Drive gear for a toy forklift's lift screw. Heights are from the top of the base plate.

The gearmotor hangs with its face at 6.2 mm and its shaft pointing down into the plate. A locating nub on that face, 4 mm across and 11 mm from the shaft's axis, reaches down to 4.7 mm. The shaft is 5.4 mm across, with two flats 3.7 mm apart. It gives 0.07 N m at most, in both directions, and stalls at each end of the lift.

The screw stands 29 mm away. Its gear has 24 teeth of module 1, 20 degrees, thinned by 0.15 mm for backlash, between 0.5 and 6.0 mm. Directly above that gear, from 6.0 mm up, the screw has a collar of 12.1 mm radius.

The builder pushes the gear on by hand tools, and nothing else may be needed to hold it. Dry running indoors. 50,000 a year.

A 29 mm centre distance at module 1 needs 58 teeth in all, so this gear has 34. They too are thinned by 0.15 mm, which makes 0.3 mm of backlash.

At stall the tooth force is 0.07/0.017 = 4.1 N. On a 3.8 mm face that bends the tooth at about 4.1/(3.8 x 0.37) = 3 MPa, low for PA6. The gear is moulded in it, because PA6 is tough enough to be pressed on a shaft.

The tips reach 18 mm, which overlaps the screw's collar by about 1 mm in plan. Set at 0.5 mm, the 3.8 mm teeth end 1.7 mm below the collar. The web's top is level with theirs, at 4.3 mm, and passes 0.4 mm under the motor's nub. A 9 mm hub carries on to 5.5 mm in all, which leaves 0.2 mm to the motor and gives the bore more grip.

The flatted bore is 0.08 mm under the shaft's size, with a lead-in on the motor side. The underside is dished to a 2.2 mm web to keep the walls even.

The part in build123d (millimetres):

```python
"""Motor gear. Its underside lies on z = 0, which is 0.5 mm above the base plate; the motor is on the +z side."""

from functools import cache
from math import acos, cos, degrees, pi, radians, sin, tan
from build123d import *

UP = (Align.CENTER, Align.CENTER, Align.MIN)
LEAD_IN = 0.4
PLY = 3
BASE_Z = 16
SHORT_SPACER = 25
BASE_TOP = BASE_Z + PLY
DECK_Z = BASE_TOP + SHORT_SPACER
MOTOR_T = 18.8
SHAFT_D = 5.4
SHAFT_FLATS = 3.7
SHAFT_GRIP = 0.08
MODULE = 1
MOTOR_TEETH = 34
BACKLASH = 0.3
THRUST = 0.5
GEAR_W = 3.8


def polar(r, angle):
    return r * cos(radians(angle)), r * sin(radians(angle))


@cache
def shaft_section(less=0.0):
    with BuildSketch() as section:
        Circle((SHAFT_D - less) / 2)
        Rectangle(SHAFT_D + 1, SHAFT_FLATS - less, mode=Mode.INTERSECT)
    return section.sketch


def gear_outline(teeth):
    """Involute teeth of 20 degrees, the first on +x."""
    pitch = MODULE * teeth / 2
    base, root, tip = pitch * cos(radians(20)), pitch - 1.25 * MODULE, pitch + MODULE
    involute = lambda r: tan(acos(base / r)) - acos(base / r)
    half = lambda r: degrees((pi * MODULE - BACKLASH) / (4 * pitch) + involute(pitch) - involute(max(r, base)))
    radii = (root, (pitch + max(root, base)) / 2, tip)
    with BuildSketch() as gear:
        with BuildLine():
            for k in range(teeth):
                a = 360 * k / teeth
                ThreePointArc(*[polar(r, a - half(r)) for r in radii])
                Line(polar(tip, a - half(tip)), polar(tip, a + half(tip)))
                ThreePointArc(*[polar(r, a + half(r)) for r in radii])
                Line(polar(root, a + half(root)), polar(root, a + 360 / teeth - half(root)))
        make_face()
    return gear.sketch


GEAR_HUB = DECK_Z - MOTOR_T - BASE_TOP - THRUST - 0.2

with BuildPart() as gear:
    extrude(gear_outline(MOTOR_TEETH), amount=GEAR_W, dir=(0, 0, 1))
    with BuildSketch():
        Circle(MODULE * (MOTOR_TEETH / 2 - 3.5))
        Circle(4.5, mode=Mode.SUBTRACT)
    extrude(amount=GEAR_W - 2.2, mode=Mode.SUBTRACT)  # cored from below
    with Locations((0, 0, GEAR_W)):
        Cylinder(4.5, GEAR_HUB - GEAR_W, align=UP)
    extrude(shaft_section(SHAFT_GRIP), amount=GEAR_HUB, mode=Mode.SUBTRACT)
    chamfer(gear.faces().sort_by(Axis.Z)[-1].inner_wires()[0].edges(), LEAD_IN)

result = gear.part
```
